Middle section of a pressure bottle for 5 MPa. All cables enter here. Datum: axis and mid-plane; 0° is port, 90° up, plus is forward.

- Tubes: 150 mm outside, butting at ±75 mm. Bore 141.4 mm for the first 12 mm, then 140 mm to 31 mm depth. Each is held by four radial M4 screws, 7 mm from its end, at 45°, 135°, 225° and 315°.
- Sixteen sockets, M16 × 1.5, 23 mm faces: at 0°, −45°, 180° and 225°, each at ±16 and ±48 mm. One more at −90°, +32 mm.
- Depth sensor, M16 × 1.5: 90°, mid-plane.
- Earth stud: −90°, mid-plane; a 16 mm seal bore 6.5 mm deep, then M12 × 1.
- Trays: two M4 screws on each end face, ±61 mm across and 14 mm above the axis.
- Sockets, stud, trays and the tubes' screws need bare metal contact.
- Ten a year.

I turn the hub from hollow 6061 bar, then spot-face and tap the ports on a mill. Threads and end faces stay unanodised for earthing.

Each end has a 30 mm spigot with a land for the screws and two grooves for 3 mm O-rings. The grooves lie 2.45 mm below the tube's bore, an 18% squeeze.

Between the spigots the bore is relieved to 125 mm, which leaves a 12.5 mm wall: 5 × 75 / 12.5 = 30 MPa. Even three times that at the hole edges is well under yield. Spot faces of 25 mm sink 2.5 mm and leave 10 mm of thread for the sockets.

The earth stud needs more depth for its seal bore and thread together. So a 20 mm wide rib at the middle keeps the bore at 117 mm and gives 14 mm there. It also walls in the depth sensor's thread. The sockets at ±16 mm notch its flanks, which does no harm.

The model, in FreeCAD:

```python
"""Bottle hub. X is port, Y up, Z forward; the port tables count aft as plus, and HUB_PORTS turns their sign."""

import math
import FreeCAD as App
import Part
from FreeCAD import Vector

sin, cos, tan = (lambda a, f=f: f(math.radians(a)) for f in (math.sin, math.cos, math.tan))
BOTH = (1, -1)
PITCH = {3: 0.5, 4: 0.7, 5: 0.8, 6: 1, 8: 1.25}
HARD_COAT = 0.04
BOTTLE_PLAY, LAND_PLAY = (play + 2 * HARD_COAT for play in (0.16, 0.22))  # on the diameter, before anodising: the seal land; the screws' land
BOTTLE_R = 75
BOTTLE_SEAL_R = 70
HUB_HALF = 75
HUB_BORE_R = 58.5
BOTTLE_SPIGOT = 30
BOTTLE_GROOVES, BOTTLE_SCREW_AT, BOTTLE_SCREWS = (18, 24.5), 7, (45, 135, 225, 315)
SOCKET_ROWS, SOCKET_Y, SOCKET_SEAT, SOCKET_THREAD = (0, -45, 180, 225), (-48, -16, 16, 48), 72.5, 16
TOOL_PORT = (-90, -32)
DEPTH_PORT = (90, 0)
EARTH_PORT = (-90, 0)
EARTH_D = 16
EARTH_LAND = 6
EARTH_THREAD = 12
HUB_RECESS_R, HUB_RECESS = 62.5, (SOCKET_THREAD / 2 + 2, 70)  # the hub's bore is relieved between its spigots and a middle rib that walls the depth sensor's thread
EAR_HOLE = (61, 14)


def section(*points):
    """Half of a turned piece, in (radius, z)."""
    corners = [Vector(r, 0, z) for r, z in points]
    return Part.Face(Part.makePolygon(corners + corners[:1]))


def turned(face):
    return face.revolve(Vector(0, 0, 0), Vector(0, 0, 1), 360)


def frame(origin, z=(0, 0, 1)):
    return App.Placement(Vector(*origin), App.Rotation(Vector(0, 0, 1), Vector(*z)))


def polar(radius, angle):
    return radius * cos(angle), radius * sin(angle)


def hole(at, along, d, depth, **more):
    return dict(at=list(at), along=list(along), d=d, depth=depth, **more)


def tapped(at, along, size, depth, pitch=None):
    pitch = pitch or PITCH[size]
    return hole(at, along, round(size - pitch, 1), depth + 2 * pitch, tap=size, tap_depth=depth, pitch=pitch)


def radial(angle, radius, z):
    """Mouth and direction of a hole toward the Z axis."""
    return (*polar(radius, angle), z), (*polar(-1, angle), 0)


def drill(piece, holes):
    """Cuts a list of holes into the piece."""
    cutters = []
    for h in holes:
        r, depth = h["d"] / 2, h["depth"]
        side = [(r, -0.2)]
        if "tap" in h:
            side = [(h["tap"] / 2, -0.2), (h["tap"] / 2, h["tap_depth"]), (r, h["tap_depth"])]
        if "countersink" in h:
            side = [(h["countersink"] / 2, -0.2), (h["countersink"] / 2, 0), (r, h["countersink"] / 2 - r)]
        tip = r * tan(90 - h.get("angle", 118) / 2)
        cutter = turned(section((0, -0.2), *side, (r, depth), (0, depth + tip)))
        cutter.Placement = frame(h["at"], h["along"])
        cutters.append(cutter)
    return piece.cut(cutters)


CORNERS = [(sx, sy) for sy in (-1, 1) for sx in BOTH]
SCREW_LAND_R = BOTTLE_SEAL_R + 0.7 - LAND_PLAY / 2


def bottle_spigot(z):
    """From a shoulder at z upward: a land for the radial screws, then two grooves for 3 mm O-rings."""
    r, root = BOTTLE_SEAL_R - BOTTLE_PLAY / 2, BOTTLE_SEAL_R - 2.45
    grooves = [p for g in BOTTLE_GROOVES for p in ((r, g - 2), (root, g - 2), (root, g + 2), (r, g + 2))]
    return [(a, z + b) for a, b in [(BOTTLE_R, -0.5), (BOTTLE_R - 0.5, 0), (SCREW_LAND_R, 0), (SCREW_LAND_R, 11.3), (r, 12), *grooves, (r, BOTTLE_SPIGOT - 1), (r - 1, BOTTLE_SPIGOT)]]


HUB_END = HUB_HALF + BOTTLE_SPIGOT
HUB_PORTS = [(a, -y) for a in SOCKET_ROWS for y in SOCKET_Y] + [(a, -y) for a, y in (TOOL_PORT, DEPTH_PORT)]
HUB_PORT_HOLES = [h for a, z in HUB_PORTS for h in (hole(*radial(a, BOTTLE_R, z), 25, BOTTLE_R - SOCKET_SEAT, angle=180), tapped(*radial(a, SOCKET_SEAT, z), SOCKET_THREAD, 21, pitch=1.5))]
EARTH_MOUTH = radial(EARTH_PORT[0], SOCKET_SEAT, EARTH_PORT[1])
HUB_PORT_HOLES += [hole(*radial(EARTH_PORT[0], BOTTLE_R, EARTH_PORT[1]), 25, BOTTLE_R - SOCKET_SEAT, angle=180), tapped(*EARTH_MOUTH, EARTH_THREAD, 18, pitch=1)]
EARTH_BORE = hole(*EARTH_MOUTH, EARTH_D, EARTH_LAND + 0.5, angle=180, countersink=EARTH_D + 1.6)
HUB_HOLES = [*[tapped(*radial(a, SCREW_LAND_R, s * (HUB_HALF + BOTTLE_SCREW_AT)), 4, 7) for a in BOTTLE_SCREWS for s in BOTH],
             *[tapped((sx * EAR_HOLE[0], EAR_HOLE[1], s * HUB_END), (0, 0, -s), 4, 9) for sx, s in CORNERS]]


def hub_section():
    near, far = HUB_RECESS
    half = bottle_spigot(HUB_HALF) + [(HUB_BORE_R + 0.5, HUB_END), (HUB_BORE_R, HUB_END - 0.5), (HUB_BORE_R, far), (HUB_RECESS_R, far), (HUB_RECESS_R, near), (HUB_BORE_R, near)]
    return section(*half, *[(r, -z) for r, z in half[::-1]])


hub = turned(hub_section())
hub = drill(hub, HUB_PORT_HOLES + HUB_HOLES + [EARTH_BORE])

result = hub
Part.show(result)
```
